When a fuse link melts, a small trigger arm has to snap through 90° and pull the link's loose tail out of the arc. Until then, perhaps for years, the taut tail holds the arm back. Design the spring that drives it.

- It sits on a bush, 9 mm outside and 17.5 long, between the arm's two ears, 18 mm apart.
- Angles are taken about the bush's axis. The fixed seat is a flat, 6.35 mm from the axis, that runs out in the 150° direction and starts 10 mm from the point nearest the axis.
- The moving seat is the arm's flat back, 7.5 mm from the axis. It runs out in the 110° direction while held, and swings clockwise from there.
- Torque: at least 500 Nmm while held and 130 Nmm at the end of travel.
- Outdoors in salt air, close to hot gas for an instant; no grease.
- Quantity: 3,000 a year.

The torque must still be there after 90° of travel, so the spring needs many turns and a good deal of wind-up. I coil it from 1.7 mm stainless 301 wire, with an 11.5 mm mean diameter and 8.04 turns when free. Held, it is wound 122° further, to 8.4 turns and an 11 mm mean diameter. The program draws it held, so the coiler must work to the free sizes: coiled to 11 mm, it would bind on the bush.

Held back, the coil is at its tightest and still has 9.3 mm inside, 0.3 more than the bush. It is 16.4 mm long, so it fits between the ears.

One leg is 13 mm long and reaches 3 mm onto the fixed seat. The other is 16 mm, and its tip bears on the arm's back.

The rate is about 260 Nmm per radian with the legs counted. Wound 122° from free it gives 550 Nmm; 32° are left at the end of travel, which give 145 Nmm.

Held, the wire sees 32 × 550 / (π × 1.7³) = 1,140 MPa, and about 1,300 inside the coil. That is high for a spring that waits for years, so loss of torque has to be tested.

The part in CadQuery (millimetres):

```python
"""Spring of the trigger arm, drawn as held.

z runs along the bush's axis, from the fixed leg. Angles here are 120 degrees more than the brief's.
"""

import cadquery as cq

WOUND_R = 5.5  # mean radius of the coil when held
FLIP_SPRING = dict(wire=1.7, pitch=1.75, wrap=3015.8, legs=(13, 16))


def torsion_spring(wire, pitch, wrap, legs):
    """Comes in along +y, winds right-handed about z, and leaves after wrap degrees."""
    helix = cq.Wire.makeHelix(pitch, pitch * wrap / 360, WOUND_R)
    spring = (
        cq.Workplane("XZ")
        .moveTo(WOUND_R, 0)
        .circle(wire / 2)
        .sweep(cq.Workplane(obj=helix), isFrenet=True)
    )
    ends = sorted(spring.faces("%PLANE").vals(), key=lambda f: f.Center().z)
    for end, leg in zip(ends, legs):
        spring = spring.union(cq.Solid.extrudeLinear(end, end.normalAt() * leg))
    return spring


result = torsion_spring(**FLIP_SPRING)
```
